Lower body of a pluggable optical module; it carries everything else. Datum: x from the middle, y from the front, z 2.8 at the host's heat sink.

- Cage: body 18.35 wide, y 9 to 78; tabs catch at y 26.5, 45 N on this half.
- Upper half: joins at z 8, y 9.15 to 66.7; three M1.6 screws at (±6.6, 12.8), (0, 61); pegs 1.2 at (±7, 10.4).
- LC ports: x ±3.125, z 8, 4.69 square, catch y 3.1.
- Optics: sleeves 2.9, flanges 4 x 1 from y 13.8, conductive rings 2.8 x 0.8 ahead of them. Behind, on 1.2 pads: laser box at x 3.125, 5.6 wide, y 18 to 26.5, underside z 5, 1.3 W; receiver can at x -3.125, 4.4 across, y 18 to 23, 0.15 W.
- Seam gaskets: conductive, one each side, 0.6 wide, 1 high, y 14.4 to 65.5.
- Board: underside z 8, 14.4 wide, from y 31, side notches y 61, 40 N.
- Chips 0.9 tall under it at (0, 53.5), (3.125, 39.5): 1.5 W through 1.2 pads.
- Release slider: 17.3 inside, arms 5.4 high about z 7.05, travel 2.5; springs 1.8 at (±7.4, z 8.9).
- Handle: pins 1.2 at y 2.5, z 11.3; pushes 40 N at y 7.1, z 1.

50,000 yearly.

The ports, pockets and saddles are too many to mill on 50,000 bodies, so this is a zinc die casting, nickel plated for a conductive seam. A front slide forms the ports, at 0.2° draft to keep their size.

The floor is 1 mm thick, flat outside for the heat sink. Pedestals rise to z 5.9, which leaves 1.2 mm for the pads under the chips. Half-saddles at z 8 let the optics be laid in.

Cast keys, 2.2 mm long in the board's notches, take the connector's push. Latch shoulders stand below a 1.9 mm channel for the slider's finger, so the strip never carries the pull.

A lug 6 mm wide and 1.9 mm thick under the nose meets the handle: 40 x 1.35 / 3.61 = 15 MPa at its root. The pin holes are 1.1 mm, for a press fit. Guard walls 1 mm thick flank the card edge.

CAD program (FreeCAD, mm):

```python
"""Housing."""

import FreeCAD as App
import Part
from FreeCAD import Vector
from math import atan2, radians, sin, tan

LENGTH, BODY_W, BODY_H = 78, 18.35, 8.5
SIDE_X = BODY_W / 2
BASE_Z, SEAM_Z = 2.8, 8
MID_Z = BASE_Z + BODY_H / 2
EDGE_R = 0.5
COVER_END, GUARD_T, GUARD_Z, GUARD_R = 66.7, 1, 10.4, 0.8
SEAM_GAP = 0.15
DRAFT, CORE_DRAFT, ROOT_R = 0.5, 2, 0.4
NOSE_L, NOSE_X, NOSE_Z0, NOSE_Z1 = 9, 8.5, 4.3, 12.9
FEET_X, FEET_Y, FEET_Z = 6.15, 1.5, 2.4
LUG_W, LUG_Z = 6, 0.7  # stops the shut bail
RECESS_W, RECESS_H, RECESS_DEEP = 13.8, 0.8, 0.8
ARROW_W, ARROW_H, ARROW_Z, ARROW_DEEP = 2.2, 1.3, 11.5, 0.2
PORT, PORT_PITCH = 4.69, 6.25
PORT_X = PORT_PITCH / 2
PORT_Z0 = SEAM_Z - PORT / 2
KEY_W, RAIL_Z, KEY_Z, NECK_W = 3.6, 4.65, 3.4, 2.6  # the latch's ears pass between the rails and the catch lips
PORT_DRAFT = 0.2
CATCH_Y, WINDOW_W, WINDOW_L, CHANNEL_H = 3.1, 4.5, 3.8, 1.2
PORT_END = CATCH_Y + 8.8
SLEEVE_D = 2.9
RIB_T = 0.9
FLANGE_D = 4
FLANGE_T = 1
SEAT_PLAY = 0.05
RING_ROOM = 1
FLANGE_Y = PORT_END + RIB_T + RING_ROOM
CHAMBER_Y = FLANGE_Y + FLANGE_T + SEAT_PLAY + RIB_T
BARREL_END = 18
CAN_D, CAN_END = 4.4, 23
CAN_Y = (BARREL_END + CAN_END) / 2
FLOOR_T = 1
FLOOR_Z = BASE_Z + FLOOR_T
OPTICS_X, LEDGE_X, BAY_X, BAY_Y0, BAY_Y1, CHAMBER_END, CHAMBER_R = 6.2, 6.5, 6.9, 33, 58, 65.5, 0.6
GASKET_W = 0.6
GASKET_SLOT_W = 0.9
GASKET_SLOT_H = 0.8
GASKET_X0 = 6.7
GASKET_X1 = 8.05
REBATE_END = 31.6
GASKET_PATH = [(GASKET_X0, 14.4), (GASKET_X0, 30.2), (GASKET_X1, 33.2), (GASKET_X1, CHAMBER_END)]  # from the front screw, inside the latch pocket, then outside the board
PEGS, PEG_HOLE, PEG_L, PEG_LEAD = [(-7, 10.4), (7, 10.4)], 1.25, 1.2, 0.2
BOARD_T = 1
BOARD_X = 7.2
BOARD_PLAY = 0.1
NOTCH_Y = 61
NOTCH_L = 2.4
KEY_R = 0.3
CHIP_H, RELIEF_X, BOARD_GAP = 0.9, 5.8, 0.15
CHIPS = {"Retimer": (0, 53.5, 5), "Modulator driver": (PORT_X, 39.5, 4)}  # x, y, size
PAD_GAP = 1.2
PEDESTAL, PEDESTAL_Z, CAN_STEP_Z = 4.6, SEAM_Z - CHIP_H - PAD_GAP, SEAM_Z - CAN_D / 2 - PAD_GAP
SCREW_D = 1.6
FRONT_SCREWS = [(-6.6, 12.8), (6.6, 12.8)]
REAR_SCREW = (0, NOTCH_Y)
SCREWS = [*FRONT_SCREWS, REAR_SCREW]
TAP_DRILL = 1.25
TAP_DEEP = 3.5
DRILL_DEEP = 4.1
BOSS_D = 3.6
STRIP_T = 0.5
BEND_R = 0.5
CHEEK_GAP = 0.15
PIVOT_Y, PIVOT_Z = 2.5, 11.3
CRANK, CRANK_ANGLE, SWING = 1.9, 55, 85
CAM_Y = CRANK * sin(radians(CRANK_ANGLE))
STROKE = CAM_Y + CRANK * sin(radians(SWING - CRANK_ANGLE))
PIN_HOLE = 1.1
PIN_HOLE_DEEP = 2.5
CHEEK_ROOM = 0.25
CHEEK_X = NOSE_X + CHEEK_GAP
ARM_H = 5.4
JOG = 0.8
JOG_IN_Y = 22.4
SLOPE, SLOPE_Y, TIP_Y = 0.3, 18.4, 29.15  # room for a long cage tab, and the finger's tip turned in
TAB_Y = 7.6
GROOVE_H, POCKET_Y, CATCH_SHOULDER, CHANNEL_END = ARM_H + 0.4, SLOPE_Y - STROKE, 26.5, 30.4
POCKET_X = CHEEK_X - JOG - 0.05
LEAD_DEEP, LEAD_L = 0.2, 0.35  # lets a tab go that the finger has lifted almost clear
FINGER_SLOT = 2 * (SEAM_Z - MID_Z)
SPRING_X, SPRING_Y, SPRING_Z, SPRING_ROOM, TAB_PLAY = 7.4, 1.2, 8.9, 2, 0.25
BLADE_Y = (TAB_Y - 1.2, TAB_Y - 0.2)
GRIP_BELLY = 4.6
TOL = 0.01


def both_sides(corners):
    """The corners of a right half, and their mirror image."""
    return [*corners, *[(-x, y) for x, y in reversed(corners)]]


def block(x, y, z):
    """A box between two values on each axis."""
    return Part.makeBox(x[1] - x[0], y[1] - y[0], z[1] - z[0], Vector(x[0], y[0], z[0]))


def pair(shape):
    """A feature of the right side, and its twin on the left."""
    return shape.fuse(shape.mirror(Vector(0, 0, 0), Vector(1, 0, 0)))


def prism(points, along):
    """A polygon extruded along a vector."""
    points = [Vector(*point) for point in points]
    return Part.Face(Part.makePolygon([*points, points[0]])).extrude(along)


def drafted(centre, width, height, along, angle):
    """A rectangle, its width on the x axis, extruded along a vector and narrowed by the draft."""
    side = Vector(1, 0, 0)
    up = along.cross(side).normalize()
    sections = []
    for middle, inset in ((centre, 0), (centre + along, along.Length * tan(radians(angle)))):
        a, b = side * (width / 2 - inset), up * (height / 2 - inset)
        sections.append(Part.makePolygon([middle - a - b, middle + a - b, middle + a + b, middle - a + b, middle - a - b]))
    return Part.makeLoft(sections, True, True)


def rounded(corners, z, inset):
    """A counterclockwise outline with round corners, moved inwards by the inset."""
    points = [Vector(x, y, z) for x, y in corners]
    arcs = []
    for i, corner in enumerate(points):
        before = (corner - points[i - 1]).normalize()
        after = (points[(i + 1) % len(points)] - corner).normalize()
        turn = 1 if before.cross(after).z > 0 else -1
        n0, n1 = Vector(-before.y, before.x, 0), Vector(-after.y, after.x, 0)
        centre = corner + (n0 + n1) * (turn * CHAMBER_R / (1 + n0.dot(n1)))
        reach = inset - turn * CHAMBER_R
        arcs.append((centre + n0 * reach, centre + (n0 + n1).normalize() * reach, centre + n1 * reach))
    edges = []
    for i, arc in enumerate(arcs):
        edges.append(Part.LineSegment(arcs[i - 1][2], arc[0]).toShape())
        edges.append(Part.Arc(*arc).toShape())
    return Part.Wire(edges)


def core(corners, z0, z1):
    """A round-cornered outline at z0, narrowed by the core's draft up or down to z1."""
    inset = abs(z1 - z0) * tan(radians(CORE_DRAFT))
    return Part.makeLoft([rounded(corners, z0, 0), rounded(corners, z1, inset)], True, True)


def rectangle(x, y, width, length):
    """The corners of a rectangle about a point."""
    x0, x1, y0, y1 = x - width / 2, x + width / 2, y - length / 2, y + length / 2
    return [(x0, y0), (x1, y0), (x1, y1), (x0, y1)]


def chamber_outline():
    corners = [(OPTICS_X, CHAMBER_Y), (OPTICS_X, BAY_Y0), (BAY_X, BAY_Y0 + 1),
               (BAY_X, BAY_Y1 - 1), (LEDGE_X, BAY_Y1), (LEDGE_X, CHAMBER_END)]
    return both_sides(corners)


def optics_seat(play):
    """Saddles for the right sleeve, with a groove between them for its ring and its flange."""
    saddles = Part.makeCylinder(
        (SLEEVE_D + play) / 2, CHAMBER_Y + 2 * RIB_T - PORT_END,
        Vector(PORT_X, PORT_END - RIB_T, SEAM_Z), Vector(0, 1, 0))
    groove = Part.makeCylinder(
        FLANGE_D / 2 + SEAT_PLAY, RING_ROOM + FLANGE_T + SEAT_PLAY,
        Vector(PORT_X, FLANGE_Y - RING_ROOM, SEAM_Z), Vector(0, 1, 0))
    return saddles.fuse(groove)


def latch_groove():
    """The right groove for the slider's arm, its latch pocket and the finger's channel."""
    lead, out = CATCH_SHOULDER + LEAD_L, SIDE_X + 1
    corners = [(NOSE_X, NOSE_L - 1), (out, NOSE_L - 1), (out, lead), (SIDE_X, lead), (SIDE_X - LEAD_DEEP, CATCH_SHOULDER),
               (POCKET_X, CATCH_SHOULDER), (POCKET_X, JOG_IN_Y - STROKE), (NOSE_X, POCKET_Y)]
    groove = prism([(x, y, MID_Z - GROOVE_H / 2) for x, y in corners], Vector(0, 0, GROOVE_H))
    corners = [(POCKET_X, CATCH_SHOULDER), (out, CATCH_SHOULDER), (out, CHANNEL_END), (POCKET_X + SLOPE, CHANNEL_END), (POCKET_X, TIP_Y)]
    channel = prism([(x, y, SEAM_Z) for x, y in corners], Vector(0, 0, -FINGER_SLOT))
    return groove.fuse(channel)


def port_cores():
    """What the front slide leaves open: LC ports, keyways, ear channels, the shallow recess across the ports' upper edge and the two arrows."""
    mouth = PORT + PORT_END * tan(radians(PORT_DRAFT))
    channel = mouth / 2 + CHANNEL_H
    along = Vector(0, PORT_END, 0)
    cores = drafted(
        Vector(0, 0, SEAM_Z + mouth / 2 - RECESS_H / 2), RECESS_W, RECESS_H, Vector(0, RECESS_DEEP, 0), DRAFT)
    for x in (-PORT_X, PORT_X):
        cores = cores.fuse(drafted(Vector(x, 0, SEAM_Z), mouth, mouth, along, PORT_DRAFT))
        cores = cores.fuse(drafted(Vector(x, 0, SEAM_Z - channel / 2), NECK_W + mouth - PORT, channel, along, PORT_DRAFT))
        for width, z0, z1 in ((KEY_W, KEY_Z, SEAM_Z), (NECK_W, FEET_Z, SEAM_Z), (WINDOW_W, KEY_Z, RAIL_Z)):
            cores = cores.fuse(block((x - width / 2, x + width / 2), (0, CATCH_Y), (z0, z1)))
    for x, up in ((-PORT_X, -1), (PORT_X, 1)):
        foot, tip = ARROW_Z - up * ARROW_H / 2, ARROW_Z + up * ARROW_H / 2
        arrow = prism([(x - ARROW_W / 2, 0, foot), (x + ARROW_W / 2, 0, foot), (x, 0, tip)], Vector(0, ARROW_DEEP, 0))
        cores = cores.fuse(arrow)
    return cores


def spring_pocket():
    """The right spring's pocket; above it the slot for the slider's tab; below it the slot for the assembly nest's blade, and the cheek's room, open to the front."""
    x, top = (SPRING_X - SPRING_ROOM / 2, SIDE_X), SPRING_Z + SPRING_ROOM / 2
    return (
        block(x, (SPRING_Y, TAB_Y + STRIP_T + TAB_PLAY), (top - SPRING_ROOM, top))
        .fuse(block(x, (TAB_Y - STROKE - BEND_R, NOSE_L + SEAM_GAP), (top, NOSE_Z1)))
        .fuse(block(x, BLADE_Y, (NOSE_Z0, top)))
        .fuse(block((NOSE_X - CHEEK_ROOM, SIDE_X), (0, BLADE_Y[0]), (NOSE_Z0, top)))
    )


def gasket_groove():
    """The right gasket's groove, with the rebate beside the optics."""
    (x0, start), (_, bend0), (_, bend1), (x1, end) = GASKET_PATH
    half, play = GASKET_SLOT_W / 2, (GASKET_SLOT_W - GASKET_W) / 2
    miter = half * tan(atan2(x1 - x0, bend1 - bend0) / 2)
    radius = BEND_R + GASKET_W / 2
    z = SEAM_Z - GASKET_SLOT_H
    right = [(x0 + half, bend0 - miter), (x1 + half, bend1 - miter)]
    left = [(x1 - half, bend1 + miter), (x0 - half, bend0 + miter)]
    corners = [(x0 - half, start - play), (x0 + half, start - play), *right,
               (x1 + half, end + play), (x1 - half, end + play), *left]
    groove = prism([(x, y, z) for x, y in corners], Vector(0, 0, GASKET_SLOT_H))
    for (x, y), r in zip(right + left, (radius - half, radius + half, radius - half, radius + half)):
        corner = Vector(x, y, z + GASKET_SLOT_H / 2)
        edge = min(groove.Edges, key=lambda e: e.CenterOfMass.distanceToPoint(corner))
        groove = groove.makeFillet(r, [edge])
    return groove.fuse(block((0, GASKET_X0 + GASKET_W / 2), (CHAMBER_Y, REBATE_END), (z, SEAM_Z)))


def holes(points, diameter, deep):
    """Round holes down from the seam."""
    return [Part.makeCylinder(diameter / 2, deep, Vector(x, y, SEAM_Z - deep)) for x, y in points]


drilled = True

# tray, with the flat floor that meets the host's heat sink
housing = (
    block((-SIDE_X, SIDE_X), (NOSE_L, LENGTH), (BASE_Z, SEAM_Z))
    .fuse(block((-SIDE_X, SIDE_X), (COVER_END + SEAM_GAP, LENGTH), (SEAM_Z, GUARD_Z)))
    .removeSplitter()
)
housing = housing.makeFillet(GUARD_R, [
    e for e in housing.Edges if e.BoundBox.YMin > LENGTH - TOL and e.BoundBox.XLength > 1])
housing = housing.makeFillet(EDGE_R, [
    e for e in housing.Edges if e.BoundBox.ZMax < BASE_Z + TOL and e.BoundBox.YLength > 1])

# bay for the host's connector, between the guard walls
bay = drafted(
    Vector(0, COVER_END - 0.1 + LENGTH / 2, GUARD_Z), BODY_W - 2 * GUARD_T, LENGTH,
    Vector(0, 0, FLOOR_Z - GUARD_Z), CORE_DRAFT)
bay = bay.makeFillet(ROOT_R, [e for e in bay.Edges if e.BoundBox.ZMax < FLOOR_Z + TOL])
housing = housing.cut(bay)

# nose
lean = tan(radians(DRAFT))
nose = prism(
    [(-NOSE_X, 0, NOSE_Z0), (-NOSE_X, NOSE_L + (SEAM_Z - NOSE_Z0) * lean, NOSE_Z0),
     (-NOSE_X, NOSE_L - (NOSE_Z1 - SEAM_Z) * lean, NOSE_Z1), (-NOSE_X, 0, NOSE_Z1)],
    Vector(2 * NOSE_X, 0, 0))
nose = nose.makeFillet(EDGE_R, [
    e for e in nose.Edges
    if e.BoundBox.XLength < TOL and (e.BoundBox.YMax < TOL or e.BoundBox.ZMin > NOSE_Z1 - TOL)])
feet = block((-FEET_X, FEET_X), (FEET_Y, NOSE_L), (FEET_Z, NOSE_Z0))
feet = feet.makeFillet(GUARD_R, [
    e for e in feet.Edges if e.BoundBox.ZMax < FEET_Z + TOL and e.BoundBox.YMax < FEET_Y + TOL])
lug_l = NOSE_L - PIVOT_Y - GRIP_BELLY
lug = drafted(Vector(0, NOSE_L - lug_l / 2, FEET_Z), LUG_W, lug_l, Vector(0, 0, LUG_Z - FEET_Z), DRAFT)
housing = housing.fuse(nose).fuse(feet).fuse(lug).removeSplitter()

# chamber, with pedestals under the hot chips, a step under the receiver and a boss for the rear screw
chamber = core(chamber_outline(), SEAM_Z, FLOOR_Z)
for x, y, _ in CHIPS.values():
    chamber = chamber.cut(core(rectangle(x, y, PEDESTAL, PEDESTAL), FLOOR_Z, PEDESTAL_Z))
can_step = rectangle(PEDESTAL / 2 - PORT_X - SIDE_X / 2, CAN_Y, SIDE_X, PEDESTAL)
chamber = chamber.cut(core(can_step, FLOOR_Z, CAN_STEP_Z))
boss_h = SEAM_Z - FLOOR_Z
boss = Part.makeCone(BOSS_D / 2, BOSS_D / 2 - boss_h * tan(radians(CORE_DRAFT)), boss_h, Vector(*REAR_SCREW, FLOOR_Z))
chamber = chamber.cut(boss)
chamber = chamber.makeFillet(ROOT_R, [e for e in chamber.Edges if e.BoundBox.ZMax < FLOOR_Z + TOL])
housing = housing.cut(chamber)

# keys in the board's notches take the mating load
y0, y1 = NOTCH_Y - NOTCH_L / 2 + BOARD_PLAY, NOTCH_Y + NOTCH_L / 2 - BOARD_PLAY
key = block((LEDGE_X, BOARD_X), (y0, y1), (SEAM_Z, SEAM_Z + BOARD_T - BOARD_PLAY))
key = key.makeFillet(KEY_R, [
    e for e in key.Edges if e.BoundBox.XMax < LEDGE_X + TOL and e.BoundBox.YLength < TOL])
housing = housing.fuse(pair(key))

# ports, and the windows in which the plugs' latches catch
housing = housing.cut(port_cores())
window_h = PORT_Z0 - FEET_Z
flare = 2 * window_h * tan(radians(DRAFT))
for x in (-PORT_X, PORT_X):
    window = drafted(
        Vector(x, CATCH_Y + WINDOW_L / 2, FEET_Z), WINDOW_W + flare, WINDOW_L + flare, Vector(0, 0, window_h), DRAFT)
    housing = housing.cut(window)
housing = (
    housing
    .cut(pair(optics_seat(SEAT_PLAY)))
    .cut(pair(latch_groove()))
    .cut(pair(spring_pocket()))
)

# seam: relief for the card's tracks, grooves for the gaskets (rebates beside the optics), and cored holes for the cover's pegs
housing = (
    housing
    .cut(block((-RELIEF_X, RELIEF_X), (CHAMBER_END - 1, LENGTH), (SEAM_Z - BOARD_GAP, SEAM_Z)))
    .cut(pair(gasket_groove()))
    .cut(holes(PEGS, PEG_HOLE, PEG_L + PEG_LEAD))
)
if drilled:
    pin_hole = Part.makeCylinder(PIN_HOLE / 2, PIN_HOLE_DEEP, Vector(NOSE_X, PIVOT_Y, PIVOT_Z), Vector(-1, 0, 0))
    housing = (
        housing
        .cut(holes(SCREWS, SCREW_D, TAP_DEEP))
        .cut(holes(SCREWS, TAP_DRILL, DRILL_DEEP))
        .cut(pair(pin_hole))
    )

result = housing.removeSplitter()
Part.show(result)
```
